Please design the plus contact of a toy's LR44 holder; it touches the side of the can. Datum: the cell's axis and its lower face, in mm.

The can's radius is 5.8 and its side is straight from 0.4 to 4.6 up. The cell is pushed in from below by hand, into a pocket 12 across, and may lie anywhere in that play until the contact presses it to the far wall.

The mounting face is 8.2 up, above the pocket's roof. Two 1.4 plastic studs stand on it, 3.8 from the axis on the contact's side and 4.4 apart; they are melted over to 2.6 heads. A slot 2.8 wide leads down from there beside the can, to a floor 1.6 up, and reaches 8.2 from the axis.

The side force should be 0.5 to 1 N: enough for 120 mA under vibration, yet a 1.4 N spring on top must still push the cell out. A 0.6 wire is soldered on beforehand. 1,000,000 a year.

Since the studs are above the cell and the contact point is beside it, the leaf turns down at its heel and hangs in the slot. The bend is 94°, so the leaf leans slightly toward the can and touches it about 4.1 up, on the straight part of the side.

The hanging leaf is short, so it has to be thin to stay gentle: spring steel strip 0.1 mm thick and 2 mm wide, nickel-plated and stamped. When free it is bent 11° further in, about 0.7 mm at the contact point. At roughly 0.8 N/mm this gives some 0.55 N, near the lower end of the range but within it, and low enough for the spring above to win.

Below the contact point the leaf flares outward by 52°, with a straight tip 1.8 mm long. An entering cell meets this slope and not the end of the strip, and the tip ends about 0.8 mm above the slot's floor, or 0.5 mm when the leaf is free. The foot has two 1.5 mm stud holes, and a tail with a 0.8 mm eye for the wire.

CAD program (build123d, mm):

```python
"""Rim contact. Plus: it hangs beside the can, and its flared tip leads the cell in.
The origin is under the heel, on the mounting face: 5.4 from the cell's axis and 8.2 above its lower face, with y toward the axis."""

from build123d import *

RIM_LEAF = dict(strip=0.1, width=2.0, heel=94, free=11, length=3.4, nose=52, tip=1.8, stud=2.2, tail=-1)
STRIP_R, FOOT_WIDTH, FOOT_NECK, STUD_HOLE, EYE_D, EYE_FROM_STUD, EYE_LAND = 0.6, 2.6, 0.3, 1.5, 0.8, 2.8, 0.9
STUD_FROM_BEND = FOOT_NECK + FOOT_WIDTH / 2
STUD_HEAD_D = 2.6


def foot_ends(leaf):
    """Along a contact's foot: its short end, its solder eye and the end of its tail."""
    eye = leaf["stud"] + EYE_FROM_STUD
    return [leaf["tail"] * x for x in (-leaf["stud"] - STUD_HEAD_D / 2, eye, eye + EYE_LAND)]


leaf = RIM_LEAF

strip, (short, eye, tail) = leaf["strip"], foot_ends(leaf)
with BuildPart() as contact:
    with BuildSketch(Plane.YZ):
        with BuildLine():
            neck = Line((FOOT_NECK + 0.3, strip / 2), (0, strip / 2))
            heel = JernArc(neck @ 1, neck % 1, STRIP_R + strip / 2, leaf["heel"])
            blade = Line(heel @ 1, heel @ 1 + (heel % 1) * leaf["length"])
            nose = JernArc(blade @ 1, blade % 1, STRIP_R + strip / 2, -leaf["nose"])
            Line(nose @ 1, nose @ 1 + (nose % 1) * leaf["tip"])
        trace(line_width=strip)
    extrude(amount=leaf["width"] / 2, both=True)
    with BuildSketch():
        with Locations(((short + tail) / 2, STUD_FROM_BEND)):
            Rectangle(abs(tail - short), FOOT_WIDTH)
        with Locations([(side * leaf["stud"], STUD_FROM_BEND) for side in (-1, 1)]):
            Circle(STUD_HOLE / 2, mode=Mode.SUBTRACT)
        with Locations((eye, STUD_FROM_BEND)):
            Circle(EYE_D / 2, mode=Mode.SUBTRACT)
    extrude(amount=strip)

result = contact.part
```
